- Job: protect five insulated leads where they pass through a cast wall between a motor's winding and its feedback room.
- Wall: 3.5 mm thick. Datum is its winding side, on the motor's axis.
- Window: a curved slot on a 17.8 mm radius, its end centres at 45° and 105°. It is 5.4 mm wide at the winding side and narrows to 5.0 mm at the other, as cast.
- Leads: three of 1.3 mm at (4.8, 18.1), (0, 18.1) and (−4.8, 18.1); two of 1.1 mm at 45°, on radii of 17.5 and 18.7 mm.
- Room on the winding side: 1.9 mm to the resin, and a bearing hub of 14.2 mm radius inside.
- It goes in by hand from the winding side and must stay put under vibration. No working load.
- Hot, dry air beside a class F winding. 5,000 a year.

A bush that goes in by hand yet stays put has to yield and spring back, beside a hot winding. Liquid silicone does both, and injection moulding gives the curved shape in one shot.

The outside follows the window's 3° draft, so the cast slot needs no machining. A rim 6.4 mm wide and 0.9 mm thick stops it on the winding side, 1 mm short of the resin. Behind the wall a lip stands out 0.45 mm all round. Its slope leads it through the slot, and its flat side then holds it. The same softness lets the lip strip out of the mould.

The opening is one slot, 3.7 mm wide narrowing to 3.5 mm. All five leads pass through it together, with 0.7 to 0.9 mm of rubber between them and the metal edge. Five separate holes would make threading slower and gain nothing here.

The model, in CadQuery:

```python
"""Lead bush."""

import math
import cadquery as cq

FEEDBACK_L = 33
ROOM_DEEP = 29.5
LEAD_ANGLES = (75, 90, 105)
SENSOR_ANGLE = 45
WINDOW_R, WINDOW_W, BUSH_WALL, BUSH_LIP = 17.8, 5.4, 0.9, 0.45  # their way through the bearing wall


def tan(angle):
    return math.tan(math.radians(angle))


def polar(r, angle):
    return cq.Vector(r * math.cos(math.radians(angle)), r * math.sin(math.radians(angle)))


def arc_slot(r, start, end, width, z):
    middle, half = (start + end) / 2, width / 2
    start_cap = polar(r, start) + polar(half, start - 90)
    end_cap = polar(r, end) + polar(half, end + 90)
    return (
        cq.Workplane("XY", origin=(0, 0, z))
        .moveTo(*polar(r + half, start).toTuple()[:2])
        .threePointArc(polar(r + half, middle).toTuple()[:2], polar(r + half, end).toTuple()[:2])
        .threePointArc(end_cap.toTuple()[:2], polar(r - half, end).toTuple()[:2])
        .threePointArc(polar(r - half, middle).toTuple()[:2], polar(r - half, start).toTuple()[:2])
        .threePointArc(start_cap.toTuple()[:2], polar(r + half, start).toTuple()[:2])
        .close()
    )


def window(width, z):
    return arc_slot(WINDOW_R, SENSOR_ANGLE, LEAD_ANGLES[-1], width, z)


def make_lead_bush():
    """A grommet in the bearing wall's window: its rim lies on z = 0, and its lip springs out behind the wall."""
    wall, lip_l = FEEDBACK_L - ROOM_DEEP, 1
    tail = WINDOW_W - 2 * wall * tan(3)
    rim = window(WINDOW_W + 1, 0).extrude(BUSH_WALL, taper=2)
    body = window(WINDOW_W, 0).extrude(-wall, taper=3)
    lip = window(tail + 2 * BUSH_LIP, -wall).extrude(-lip_l, taper=30)
    bore = window(WINDOW_W - 2 * BUSH_WALL + 0.1, BUSH_WALL).extrude(-wall - lip_l - BUSH_WALL, taper=1)
    return rim.union(body).union(lip).cut(bore)


result = make_lead_bush()
```
